- Needed: 400,000 a year, two per surge module base. Each joins the ends of one signal line while no module is plugged in.
- Datum: x from the base's middle, y forward from the rail, z inward from the cover's inner face; mm.
- Spring fingers: two at each end, 1.95 wide, centred 1.7 either side of x ±16.5; they press towards the cover at y 4.8, 0.8 N each.
- Cover: nylon pins, 0.98 diameter, at x ±16.5, y 3.55. From y 8.3 forward its wall stands at z 0.5; module boards slide down it to y 4.1.
- Other lines, 1.5 clearance: a bridge at x ±12, y 3.9 to 7.3, behind a rib 0.6 thick and 1.6 high; bars at z 2.2.
- Room: a channel, y 1.5 to 3.2, out to x ±12, then rising at 45° into pockets, x 13.5 to 19.5, y 2.6 to 8.3.
- 5 A; 2.5 kA impulse (1,560 J/Ω); -40 to +80 °C.

Another line's bridge blocks the straight way between the two contact places. The link therefore runs beneath it, as a 1.5 mm high web whose top edge lies 1 mm below the boards' reach. At each end it climbs at 45° to a pad 4.6 mm high, on which both spring fingers land.

All of this lies in one plane, so the part is pierced and blanked from copper strip, with no bends. Silver plating keeps the contact resistance low at only 0.8 N a finger.

The 0.5 mm thickness brings the pads flush with the cover's wall, so a board meets no step. It also leaves 1.7 mm to the other line's bars; above 0.7 mm the clearance would fail. The smallest section, on the slants, is 0.74 mm². The impulse warms it by about 1,560 x 0.0175 / (0.74² x 3.45) = 14 K.

Two 0.9 mm holes press onto the cover's 0.98 mm pins. The outline is symmetrical, so the same blank fits either cover.

The part in OpenSCAD (millimetres):

```openscad
// Long bridge. X and Y are the brief's; Z = 0 is the middle of the thickness, 0.25 inward from the cover's inner face.

$fn = 96;

OUTER = 16.5;
BAR_T = 0.8;
SHELF = 3.1;
BRIDGE_T = 0.5;
BRIDGE_H = 1.5;
BRIDGE_R = 0.3;
LONG_Y = 1.6;
PAD_Y = SHELF - BAR_T / 2;
SHORT_TOP = 7.3;
LONG_HALF = [
    [12.9, LONG_Y],
    [14, PAD_Y],
    [18.8, PAD_Y],
    [18.8, SHORT_TOP],
    [14.2, SHORT_TOP],
    [14.2, 5],
    [12.3, LONG_Y + BRIDGE_H]
];
PIN_D = 0.9;
LONG_PINS = [for (e = [-1, 1]) [e * OUTER, 3.55]];
eps = 0.01;

function mirrored(half) = concat(
    half,
    [for (i = [len(half) - 1 : -1 : 0]) [-half[i][0], half[i][1]]]
);

// Outline with its inner and outer corners rounded
module shape(outline, r) {
    offset(r = r) offset(delta = -r)
        offset(r = -r) offset(delta = r)
            polygon(outline);
}

difference() {
    translate([0, 0, -BRIDGE_T / 2])
        linear_extrude(height = BRIDGE_T)
            shape(mirrored(LONG_HALF), r = BRIDGE_R);

    for (p = LONG_PINS)
        translate([p[0], p[1], 0])
            cylinder(d = PIN_D, h = BRIDGE_T + 2 * eps, center = true);
}
```
